Two rails join the lower and middle plates of a spraying drone's frame, one on each side of its tank, and carry the landing legs' load along the frame. 400 a year.

Datum: the frame's centre, y toward the tail.
- The plates' facing surfaces are 50 mm apart.
- M5 bolts pass vertically through both plates on the rail's centreline at y −171, −127, 20, 70, 127 and 171. Round each stands a tubular post, 10 mm outside, which takes the clamping force.
- Two M4 thumb screws enter from below, through 7.2 mm holes in the lower plate, at y −95 and −35 and need a thread that can be reached from underneath only.
- Legs are bolted on around y −149 and 149. In a 3 g landing one rail carries 1,050 N between them.
- Room: 52 mm wide, from 134 to 186 mm off the frame's centreline; the rail's own centreline lies at 170 mm, and leads run beside it out to 158 mm; a hinge block begins at y −195.
- Wet, with chemical spray.

A web 50 mm high between two plates is a stock shape, so I saw it from 6063-T6 rectangular tube, 50 by 20 mm with a 1.5 mm wall, and anodise it.

Take the 1,050 N as a point load midway between legs 298 mm apart: 1,050 x 0.298 / 4 = 78 N m. At a post hole the section modulus is about 1,730 mm³, so the stress is 45 MPa, well inside the alloy, and the plates' help is not counted.

The rail runs from y −185 to 190, which covers every bolt and stays 10 mm clear of the hinge block. Six 10.2 mm holes go through top and bottom for the posts, so tightening a bolt never squeezes the thin walls together. For the thumb screws only the floor is drilled, 6 mm, to take blind rivet nuts set from below. Their heads are the reduced kind, 6.9 mm across, and lie in the plate's 7.2 mm holes, so the rail still sits flat. Tapped directly, a 1.5 mm wall would give an M4 thread only two turns.

The part in CadQuery (millimetres):

```python
"""Side rail. y runs from the frame's centre, x and z from the rail's own axis at half its height."""

import cadquery as cq

BLOCK = 50
RAIL_W, RAIL_WALL, RAIL_R = 20, 1.5, 0.5
RAIL_Y = (-185, 190)
RAIL_BOLT_Y, UPPER_BOLT_Y = 20, 70
POST_SEAT = 10.2
KEEPER_SCREW_Y = (-95, -35)
RIVET_NUT_D = 6
LEG_Y = 149
SOCKET_BOLT = 22
SIDES = (1, -1)

FRONT_LEG_BOLTS = [(0, -LEG_Y + s * SOCKET_BOLT) for s in SIDES]
REAR_LEG_BOLTS = [(0, LEG_Y + s * SOCKET_BOLT) for s in SIDES]
RAIL_BOLTS = [(0, RAIL_BOLT_Y)]
UPPER_BOLTS = [(0, UPPER_BOLT_Y)]
KEEPER_SCREWS = [(0, y) for y in KEEPER_SCREW_Y]


def box_tube(width, wall, span, hole, bolts, nuts):
    """Rectangular tube along y, BLOCK high, with a hole through it at each bolt and one in its floor for each rivet nut."""
    length = span[1] - span[0]
    end = cq.Workplane("XZ", origin=(0, span[1], 0))
    bore = end.rect(width - 2 * wall, BLOCK - 2 * wall).extrude(length)
    bolt_holes = cq.Workplane("XY").pushPoints(bolts).circle(hole / 2).extrude(BLOCK, both=True)
    nut_holes = cq.Workplane("XY").pushPoints(nuts).circle(RIVET_NUT_D / 2).extrude(-BLOCK)
    return (
        end.rect(width, BLOCK)
        .extrude(length)
        .edges("|Y")
        .fillet(RAIL_R)
        .cut(bore)
        .cut(bolt_holes)
        .cut(nut_holes)
    )


UPPER_RAIL_BOLTS = REAR_LEG_BOLTS + UPPER_BOLTS
SIDE_RAIL_BOLTS = FRONT_LEG_BOLTS + RAIL_BOLTS + UPPER_RAIL_BOLTS

result = box_tube(RAIL_W, RAIL_WALL, RAIL_Y, POST_SEAT, SIDE_RAIL_BOLTS, KEEPER_SCREWS)
```
